All the switches and sockets at the back of a delivery robot are to sit on one panel that can be wired on the bench and then closes an opening from inside. The opening is 180 x 36 mm in a flat 1.5 mm steel wall, with four clearance holes for M4 on 202 x 34 mm about the same centre; the screws go in from outside. Behind the wall there is room for 117 mm to each side of the centre and 32 mm up and down.

It carries a rocker switch with a 28.5 x 22 mm cut-out and a 31 x 25 mm collar, a service button, a charge socket and an infrared dock receiver with M16 threads and nuts 19 mm across flats, and a power outlet with M20 and a 24 mm nut. The receiver must sit exactly in the middle, since the robot steers by it. Expect hand forces only, indoors; 300 panels are made a year.

A flat plate of 1.5 mm DC01 is enough, laser cut and powder coated, with no folds. At 220 x 54 mm it overlaps the opening by 20 mm at each end and 9 mm above and below, which leaves room for four 5.4 mm holes. Clinch nuts pressed into these take the outside screws, so nobody has to hold a nut inside the robot.

Everything stands in one row. The receiver is at 0, the button at 28 and the switch at 62 mm on one side, the outlet at -30 and the charge socket at -64 mm on the other. The tightest pair is receiver and outlet, whose nuts still keep 5 mm between their corners. The round holes are 16.3 and 20.3 mm, 0.3 mm over the threads.

The part in CadQuery (millimetres):

```python
"""Service panel."""

import cadquery as cq

COVER_T = 1.5
CLINCH = {3: (4.2, 6.3, 1.5), 4: (5.4, 7.9, 2), 5: (6.4, 8.7, 2), 6: (8.7, 11, 4)}  # clinch nuts: hole, body, height
PANEL = (220, 54)
PANEL_SCREWS = (202, 34)
SWITCH_X, BUTTON_X, RECEIVER_X, OUTLET_X, CHARGE_X = 62, 28, 0, -30, -64
SWITCH_CUT, SOCKET_D, OUTLET_D = (28.5, 22), 16, 20  # the charger's plug doesn't fit the outlet


panel = (
    cq.Workplane("XY")
    .box(*PANEL, COVER_T, centered=(True, True, False))
    .translate((0, 0, -COVER_T))
    .edges("|Z")
    .fillet(4)
)
cuts = (
    cq.Workplane("XY")
    .rarray(*PANEL_SCREWS, 2, 2)
    .circle(CLINCH[4][0] / 2)
    .extrude(-COVER_T)
)
panel = panel.cut(cuts)
panel = panel.cut(cq.Workplane("XY").center(SWITCH_X, 0).rect(*SWITCH_CUT).extrude(-COVER_T))
for x, d in ((BUTTON_X, SOCKET_D), (RECEIVER_X, SOCKET_D), (OUTLET_X, OUTLET_D), (CHARGE_X, SOCKET_D)):
    panel = panel.cut(cq.Workplane("XY").center(x, 0).circle(d / 2 + 0.15).extrude(-COVER_T))

result = panel
```
